This part keeps drips and dust out of a lifting column and wipes the tube that slides through it.

- The tube is 103 × 138 mm outside, with slightly crowned faces and R10 corners. It slides up and down by 130 mm at 8 mm/s, and carries a film of grease.
- The seat is a flat recess, 1 mm deep, in a plastic ring round the tube. Its outer wall stands 6.7 mm from the tube. Its floor begins 2.5 mm from the tube; inside that the ring is bevelled away.
- The top must end flush with the ring.
- It should touch the tube all round without adding much drag.
- Wiped with disinfectant.
- 100 needed each year.

Grease rules out natural rubber, so the wiper is nitrile sheet, 1 mm thick to fill the recess. It is a flat ring, cut by laser, and needs no mould.

The outer edge lies 6.5 mm from the tube, 0.2 mm short of the recess wall, so the ring drops in without buckling. From there to the bevel 4 mm of rubber lies on the floor, enough width for a bead of glue.

The inner edge is cut 0.4 mm inside the tube's outline all round. The free lip is then 2.5 + 0.4 = 2.9 mm wide. To let the tube in through a gap of 2.5 mm it has to bend by 30 to 40°, and its tip moves 1.5 to 2 mm. Nitrile 1 mm thick does that at a push of only about 0.13 N per mm of edge, which keeps the drag low: round the tube's 465 mm it adds up to 60 N, and at a friction of about 0.2 in grease that drags with 10 to 20 N. Once the ring is on, tuck the lip down into the bevel with a blunt blade; turned up, its tip would stand 1.5 to 2 mm above the ring. It stays down when the tube reverses, as only a friction of about 1.5 / 2.5 = 0.6 would flip it. A tube wiped dry of its grease can reach that; then grease the tube and tuck the lip back. The cut follows the crowned faces and the corners, so the overlap is the same everywhere.

The model, in OpenSCAD:

```openscad
// Middle wiper.

$fn = 96;

QUADRANTS = [[1, 1], [-1, 1], [-1, -1], [1, -1]];

OUTER_W = 141;
OUTER_D = 176;
TUBE_STEP = 9.5;
TUBE_CORNER_R = 10;
CROWN = 3;
CROWN_R = 500;
WIPER_T = 1;
WIPER_W = 6.5;
WIPER_SQUEEZE = 0.4;

thickness = WIPER_T;

function slope(angle) = tan(angle);

// Points of an arc, a quarter of $fn segments long.
function arc(centre, r, from, to) =
    let (steps = ceil($fn / 4))
    [for (i = [0 : steps])
        let (a = from + (to - from) * i / steps)
        centre + r * [cos(a), sin(a)]];

// Distance from the centre to a crowned face's peak before rounding.
function peak(size, inset) =
    size / 2 + (CROWN_R - inset) * (1 / cos(CROWN) - 1) - inset;

// Where the crowned faces would meet.
function column_corner(inset) =
    let (
        peak_x = peak(OUTER_W, inset),
        peak_y = peak(OUTER_D, inset),
        k = slope(CROWN)
    )
    [peak_x - k * peak_y, peak_y - k * peak_x] / (1 - k * k);

module column_outline(inset, corner_r = TUBE_CORNER_R) {
    tip = column_corner(inset);
    setback = corner_r / (cos(CROWN) + sin(CROWN));
    corner = tip - [setback, setback];

    polygon([
        for (q = [0 : 3])
            let (
                turn = 90 * q,
                size = q % 2 == 0 ? OUTER_W : OUTER_D,
                crown_centre = (size / 2 - CROWN_R) * [cos(turn), sin(turn)],
                corner_centre = [QUADRANTS[q].x * corner.x, QUADRANTS[q].y * corner.y]
            )
            each concat(
                arc(crown_centre, CROWN_R - inset, turn - CROWN, turn + CROWN),
                arc(corner_centre, corner_r, turn + CROWN, turn + 90 - CROWN)
            )
    ]);
}

module round_next_tube(stage, gap) {
    column_outline((stage + 1) * TUBE_STEP - gap, TUBE_CORNER_R + gap);
}

module wiper_flat(stage) {
    difference() {
        round_next_tube(stage, WIPER_W);
        round_next_tube(stage, -WIPER_SQUEEZE);
    }
}

linear_extrude(height = thickness)
    wiper_flat(1);
```
